- This hollow shaft is the rear part of the drive from a robot's elbow to its wrist. A second shaft continues it from the front.
- Datum: rear end, positive forward.
- Gear at 0 to 13.3 mm: bore 22.98 mm, with a keyway for a 4 × 4 × 10 key.
- Ball bearings 25 × 37 × 7 at 14–21 and 148–155; the front one must be held from moving forward. Lip seal for 25 mm at 159–166. All of these are fitted from the front, over the finished joint.
- Inside runs a separate 12 mm rod. Its needle cup (16 mm outside, 10 long) and a 3 mm seal ring sit in the rear mouth. Its ball bearing, 12 × 21 × 5, sits at 480–485 and must be enclosed.
- Torque 6 N m lasting, 18 N m peak, at about 2,170 rpm.
- 200 a year.

The enclosed bearing decides where the shaft divides. The tube ends at 525 mm with a 20.99 mm socket, 45 mm deep. The bearing goes in first, and the next shaft's 21.02 mm spigot is pressed in after it over 40 mm.

Outside, the tube is ground to 25 mm only as far as 170 mm, just past the seal. From there it is 24.8. The press fit swells the joint by about 0.02 mm, and the bearings still pass over it freely. The seal's lip is narrower than the joint and drags, so it goes over greased. A square step at 170 mm could nick the lip, so a polished cone, 0.5 mm long, leads it up from 24.8 to 25 mm at about 11°. A circlip groove at 155 holds the front bearing.

The rear 13.3 mm steps down to 23 mm for the gear. The key seat leaves 1 mm of metal over the needle cup, the thinnest place. Even counting only a ring of 18 × 16 mm there, 18 N m gives about 42 MPa of shear, which C45 bears easily.

The 15.4 mm bore clears the rod by 1.7 mm all round. Both ends are turned, the key seat milled and the running seats ground.

The model, in OpenSCAD:

```openscad
// J5 drive tube.

$fn = 96;
eps = 0.01;

PRESS = 0.02;  // taken off the bores of the gear and of the needle cup's seat
SMALL_PRESS = 0.01;  // taken off the diameter of the enclosed bearing's seat
LEAD_IN = 0.5;  // length of the polished cone that lifts the seal's lip on to its seat
KEY_W = 4;
KEY_L = 10;
KEY_SEAT = 2.5;
CHAMFER = 0.3;

// DIN 471
CIRCLIP_GROOVE = 23.9;
CIRCLIP_WIDTH = 1.3;
CIRCLIP_D = 28.6;

GEAR_PLANES = [55, 43, 28];  // the rear faces of three gears' teeth, from the face that their motors are bolted to; this shaft's gear is the second
GEAR_W = 10;
GEAR_HUB_L = 1.3;
GEAR_BORE = 23 - PRESS;
GEAR_NOSE = 2;
REGISTER = 5;  // how far the housing of the front bearing and the seal reaches past J4_HEIGHT
BULKHEAD_REAR = 96;
J4_FACE = 188;
J4_HEIGHT = 110;
TUBE_BEARING = [25, 37, 7];  // bore, outside diameter, width
NEEDLE_BEARING = [12, 16, 10];
SHAFT_D = TUBE_BEARING[0];
SHAFT_START = BULKHEAD_REAR + GEAR_PLANES[1] - GEAR_NOSE;
SHAFT_BORE = 15.4;
NOSE_D = GEAR_BORE + PRESS;
SHOULDER = GEAR_NOSE + GEAR_W + GEAR_HUB_L;
ROD_SEAL = [12, 16, 3];
NEEDLE_SEAT = ROD_SEAL[2] + NEEDLE_BEARING[2];
CARRIER_BEARING_Z = 97;
SHAFT_GROOVE = J4_FACE + CARRIER_BEARING_Z + TUBE_BEARING[2] - SHAFT_START;
SHAFT_KEY = 6.5;
STEADY_BEARING = [12, 21, 5];
STEADY_Z = 480;
STEADY_RELIEF = 19;
SOCKET_D = STEADY_BEARING[1] - SMALL_PRESS;
SPIGOT_L = 40;
EXTENSION_START = STEADY_Z + STEADY_BEARING[2];
SHAFT_JOINT = EXTENSION_START + SPIGOT_L;
EXTENSION_D = SHAFT_D - 0.2;
SHAFT_RELIEF = J4_FACE + J4_HEIGHT + REGISTER + 4 - SHAFT_START;  // past the lip seal the tube is as slim as the next shaft

// The tube with its socket, before it is bored through.
module blank() {
    rotate_extrude()
        polygon([
            [0, 0],
            [NOSE_D / 2 - CHAMFER, 0],
            [NOSE_D / 2, CHAMFER],
            [NOSE_D / 2, SHOULDER],
            [SHAFT_D / 2, SHOULDER],
            [SHAFT_D / 2, SHAFT_RELIEF],
            [EXTENSION_D / 2, SHAFT_RELIEF + LEAD_IN],
            [EXTENSION_D / 2, SHAFT_JOINT - CHAMFER],
            [EXTENSION_D / 2 - CHAMFER, SHAFT_JOINT],
            [SOCKET_D / 2 + CHAMFER, SHAFT_JOINT],
            [SOCKET_D / 2, SHAFT_JOINT - CHAMFER],
            [SOCKET_D / 2, STEADY_Z],
            [STEADY_RELIEF / 2, STEADY_Z],
            [STEADY_RELIEF / 2, STEADY_Z - 1],
            [0, STEADY_Z - 1]
        ]);
}

module circlip_groove(z) {
    translate([0, 0, z])
        rotate_extrude()
            translate([CIRCLIP_GROOVE / 2, 0])
                square([(CIRCLIP_D - CIRCLIP_GROOVE) / 2, CIRCLIP_WIDTH]);
}

// A round-ended key's seat, on the +x side of a shaft.
module key_shape(d, z) {
    translate([d / 2 - KEY_SEAT, 0, z])
        rotate([0, 90, 0])
            hull()
                for (side = [-1, 1])
                    translate([side * (KEY_L - KEY_W) / 2, 0, 0])
                        cylinder(d = KEY_W, h = KEY_W);
}

difference() {
    blank();
    circlip_groove(SHAFT_GROOVE);
    translate([0, 0, -eps])
        cylinder(d = SHAFT_BORE, h = SHAFT_JOINT + 2 * eps);
    translate([0, 0, -eps])
        cylinder(d = NEEDLE_BEARING[1] - PRESS, h = NEEDLE_SEAT + eps);
    key_shape(NOSE_D, SHAFT_KEY);
}
```
